Frame of a haptic device worn on the palm. Datum: its centre, z = 0 on the skin, z up.

- Keep a 75 mm circle open for the moving contact.
- Three servo holders sit on lines at 45°, 165° and 285°. Each takes two M2 screws, at radius 45.5 and 51.7 mm, put in from the skin side.
- At 45° and 285° the holder's foot is 5 mm wide, starts at radius 42.8 and has its underside at z = 2.2. Its upright plate begins at radius 55.1 and passes below z = 0.
- At 165° the holder's sole rests at z = 4. Under it is a key, 12 x 5.8 mm and 1.2 mm deep with 45° flanks, centred at radius 48.6.
- Elastic tape, 18 x 0.8 mm, pulls toward the hand at 75° and 255° with 5 N each.
- Each holder brings 4 N upward and an outward tilt of 0.13 N m.
- Nothing hard may stand proud of the skin side.
- Ten a year, as light as possible.

Ten a year won't pay for a mould, and lightness rules out metal, so I print it in PLA, flat on its skin side. The layers then run round the ring and along the strap loops.

The band is 78 mm inside, 86 mm outside and 4 mm thick. Each tab tapers from 21 mm at the root to 8.6 mm, and stops at radius 55.1 where the upright plates begin. At the inner screw about 12 mm of full-height width is left beside the groove, so 0.13 N m gives about 4 MPa.

Two tabs have a groove 5.4 mm wide and 1.8 mm deep, which leaves 0.4 mm of play for two printed faces. The third has a tapered recess that centres the key. The screw seats are countersunk after printing, deep enough to sink the heads below the skin face.

The loops have slots 1.9 mm wide for the tape, and their upper edges are chamfered.

CAD program (CadQuery, mm):

```python
"""Ring."""

import math
import cadquery as cq

LEGS = {"wrist": 165, "little": 45, "index": 285}
UPRIGHT = ("little", "index")
PIVOT_R = 61
RING_ID, RING_OD, RING_T, RING_EDGE = 78, 86, 4, 0.4
TAB_ROOT, TAB_TIP, WRIST_BLEND = 21, 8.6, 8
BOLT_R = (45.5, 51.7)
LOOP_AT, LOOP_SPAN, LOOP_R, LOOP_T, LOOP_CORNER = (75, 255), 38, 46.6, 3.2, 3
SLOT_SPAN, SLOT_W, LOOP_EDGE = 27, 1.9, 0.5
M2_HOLE = 2.4
SUNK_HEAD = 4.5
SUNK_BELOW = 0.2
PLATE_W = 11.8
PLATE_T = 2
RIB_H = 3
TAB_END = PIVOT_R - PLATE_W / 2  # an upright holder's plate stops on its tab's tip
FOOT_W = PLATE_T + RIB_H
FOOT_END = 42.8
GROOVE_DEPTH, GROOVE_PLAY = 1.8, 0.4  # an upright holder's foot slides into a groove of its tab, with the play of two printed faces
KEY_L, KEY_W, KEY_H, KEY_PLAY = 12, 5.8, 1.2, 0.15  # a key with 45 degree flanks under the sole centres the flat holder on its tab


def polar(r, degrees):
    return r * math.cos(math.radians(degrees)), r * math.sin(math.radians(degrees))


def about_z(part, degrees):
    return part.rotate((0, 0, 0), (0, 0, 1), degrees)


inner = (RING_ID + RING_OD) / 4
slot_in, slot_out = RING_OD / 2, RING_OD / 2 + SLOT_W
slot = (
    cq.Workplane("XY")
    .moveTo(*polar(slot_in, -SLOT_SPAN / 2))
    .threePointArc((slot_in, 0), polar(slot_in, SLOT_SPAN / 2))
    .tangentArcPoint(polar(slot_out, SLOT_SPAN / 2), relative=False)
    .threePointArc((slot_out, 0), polar(slot_out, -SLOT_SPAN / 2))
    .tangentArcPoint(polar(slot_in, -SLOT_SPAN / 2), relative=False)
    .close()
    .extrude(LOOP_T)
)
loop = (
    cq.Workplane("XY")
    .moveTo(*polar(inner, -LOOP_SPAN / 2))
    .lineTo(*polar(LOOP_R, -LOOP_SPAN / 2))
    .threePointArc((LOOP_R, 0), polar(LOOP_R, LOOP_SPAN / 2))
    .lineTo(*polar(inner, LOOP_SPAN / 2))
    .threePointArc((inner, 0), polar(inner, -LOOP_SPAN / 2))
    .close()
    .extrude(LOOP_T)
    .edges("|Z")
    .edges(">X")
    .fillet(LOOP_CORNER)
    .cut(slot)
    .faces(">Z")
    .edges()
    .chamfer(LOOP_EDGE)
)

# the outline runs around the three tabs, with an arc of the ring after each
root = math.sqrt(RING_OD**2 - TAB_ROOT**2) / 2
root_half = math.degrees(math.asin(TAB_ROOT / RING_OD))
tip_r = math.hypot(TAB_END, TAB_TIP / 2)
tip_half = math.degrees(math.atan2(TAB_TIP / 2, TAB_END))
angles = sorted(LEGS.values())
plan = cq.Workplane("XY").moveTo(*polar(RING_OD / 2, angles[0] - root_half))
for angle in angles:
    plan = (
        plan.lineTo(*polar(tip_r, angle - tip_half))
        .lineTo(*polar(tip_r, angle + tip_half))
        .lineTo(*polar(RING_OD / 2, angle + root_half))
        .threePointArc(polar(RING_OD / 2, angle + 60), polar(RING_OD / 2, angle + 120 - root_half))
    )

wrist_root = cq.Vector(*polar(root, LEGS["wrist"]), RING_T / 2)
ring = (
    plan.close()
    .moveTo(0, 0)
    .circle(RING_ID / 2)
    .extrude(RING_T)
    .edges("|Z")
    .filter(lambda e: (e.Center() - wrist_root).Length < 0.6 * TAB_ROOT)
    .fillet(WRIST_BLEND)
    .faces("|Z")
    .edges()
    .chamfer(RING_EDGE)
)
for angle in LOOP_AT:
    ring = ring.union(about_z(loop, angle))

groove = cq.Workplane("XY", origin=(FOOT_END - GROOVE_PLAY, 0, RING_T - GROOVE_DEPTH)).box(
    PIVOT_R - FOOT_END, FOOT_W + GROOVE_PLAY, GROOVE_DEPTH, centered=(False, True, False)
)
for name in UPRIGHT:
    ring = ring.cut(about_z(groove, LEGS[name]))

nest_l, nest_w = KEY_L + 2 * KEY_PLAY, KEY_W + 2 * KEY_PLAY
nest = (
    cq.Workplane("XY", origin=(sum(BOLT_R) / 2, 0, RING_T))
    .rect(nest_l, nest_w)
    .workplane(offset=-KEY_H)
    .rect(nest_l - 2 * KEY_H, nest_w - 2 * KEY_H)
    .loft()
)
ring = ring.cut(about_z(nest, LEGS["wrist"]))

# the workplane faces down, so its y axis is reversed
ring = (
    ring.copyWorkplane(cq.Workplane(cq.Plane((0, 0, 0), (1, 0, 0), (0, 0, -1))))
    .pushPoints([polar(r, -angle) for angle in LEGS.values() for r in BOLT_R])
    .cskHole(M2_HOLE, SUNK_HEAD + 2 * SUNK_BELOW, 90)  # the heads lie just below the face that bears on the skin
)

result = ring
```
